We need the plate that closes the motor space of a 60 mm joint drive, holds the rotor's rear bearing and carries the driver board.

Datum: the shoulder in the housing, z = 0, +z toward the motor.
- Housing: 51 mm bore behind the shoulder, 50 mm before it. Three countersunk 2.9 mm holes pass its wall at z −2.7, at 0°, 90° and 270°.
- Bearing 10 × 15 × 4 at z 0.2 to 4.2; its outer ring must slide under a 15 N spring.
- End winding from z 0.5, its inside 37.6 mm across; magnet rotor from z 4.5.
- Encoder ring, 20 mm across, turning at z −0.9 to −2.1.
- Driver board, 36 mm across, at z −3.5 on a 0.3 mm pad. It has three M2 holes on a 30.5 mm circle, at 0° and ±162°, and sheds its heat here, up to 100 °C.
- Motor leads in a 3.6 mm sleeve at x −14.8, y 0.

3,000 a year.

The plate is a bearing seat and a heat path at once, so I turn it from 6061: the round features share one axis, and the driver's heat runs through the metal to the housing. It is 50.96 mm across, 0.04 under the bore. The board's side is a flat at z −3.2, which leaves exactly the pad's 0.3 mm.

A 25 mm recess, 2.6 mm deep, clears the turning encoder ring. On the other side a 19 mm boss rises to z 3.7, 0.8 mm short of the magnet rotor. Its 15.01 mm seat lets the bearing's outer ring slide, and a ledge at z 0.2 stops it.

A plain 3.2 mm disc would be too thin for threads at z −2.7, so the rim runs on to z −5.2. The three radial M2.5 threads then have about 1.2 mm of metal or more on each side. The rim's 39 mm inside clears the board. The M2 threads and the lead hole go straight through.

The model, in CadQuery:

```python
"""Large shield."""

import math
import cadquery as cq

PITCH = {2: 0.4, 2.5: 0.45, 3: 0.5, 4: 0.7, 5: 0.8}
LEAD_IN = 0.3


def chamfered(points):
    """Points (r, z) or (r, z, chamfer) as a plain polygon."""
    out = []
    for k, p in enumerate(points):
        sides = (points[k - 1], points[(k + 1) % len(points)]) if len(p) > 2 else ()
        out += [tuple(p[i] + (q[i] - p[i]) * p[2] / math.dist(p[:2], q[:2]) for i in (0, 1)) for q in sides] or [p]
    return out


SMALL_GROMMET = (2.8, 3.6, 3.5)  # bore, outside, length
SHIELD_T, PAD_T = 3.2, 0.3
ROTOR_BEARING = (10, 15, 4)  # 6700-2RS
ROTOR_SEAT = ROTOR_BEARING[1] + 0.01
TRACK_AT = 0.9
DRIVER_D, SHIELD_RECESS = 36, 25
DRIVER_SCREWS = [(30.5 / 2 * math.cos(math.radians(a)), 30.5 / 2 * math.sin(math.radians(a))) for a in (0, 162, -162)]  # the screws keep clear of the plugs' lanes
LEAD_HOLE = (-14.8, 0)  # the motor's leads pass shield and board here
REAR_SEAT = 51

bearing, back, ledge = ROTOR_SEAT / 2, SHIELD_T, 0.2
r, boss, dish, floor = REAR_SEAT / 2 - 0.02, ledge + ROTOR_BEARING[2] - 0.5, SHIELD_RECESS / 2, 0.3 - TRACK_AT
rim = [(r, -back - 2, LEAD_IN), (DRIVER_D / 2 + 1.5, -back - 2), (DRIVER_D / 2 + 1.5, -back)]
section = [
    (bearing, boss, LEAD_IN), (bearing + 2, boss, LEAD_IN), (bearing + 2, floor + 1.5),
    (dish + 0.3, floor + 1.5, LEAD_IN), (dish + 0.3, 0), (r, 0, 0.15), *rim,
    (dish, -back), (dish, floor, 1.5), (bearing - 1, floor), (bearing - 1, ledge), (bearing, ledge),
]

part = (
    cq.Workplane("XZ")
    .polyline(chamfered(section)).close()
    .revolve(360, (0, 0, 0), (0, 1, 0))
    .copyWorkplane(cq.Workplane("XY"))
    .pushPoints(DRIVER_SCREWS).hole(2)
    .pushPoints([LEAD_HOLE]).hole(SMALL_GROMMET[1])
)

# blind tapped holes in the rim, each with its core hole and drill point
size, depth = 2.5, 4.2
core = (size - PITCH[size]) / 2
core_end = depth + 2 * PITCH[size]
drill = (
    cq.Workplane("XZ", origin=(r, 0, -back - PAD_T + 0.8))
    .polyline([
        (0.01, 0), (0.01, size / 2), (-depth, size / 2), (-depth, core),
        (-core_end, core), (-core_end - core * 0.36, 0),
    ]).close()
    .revolve(360, (0, 0, 0), (1, 0, 0))
)
for angle in (0, 90, 270):
    part = part.cut(drill.rotate((0, 0, 0), (0, 0, 1), angle))

result = part
```
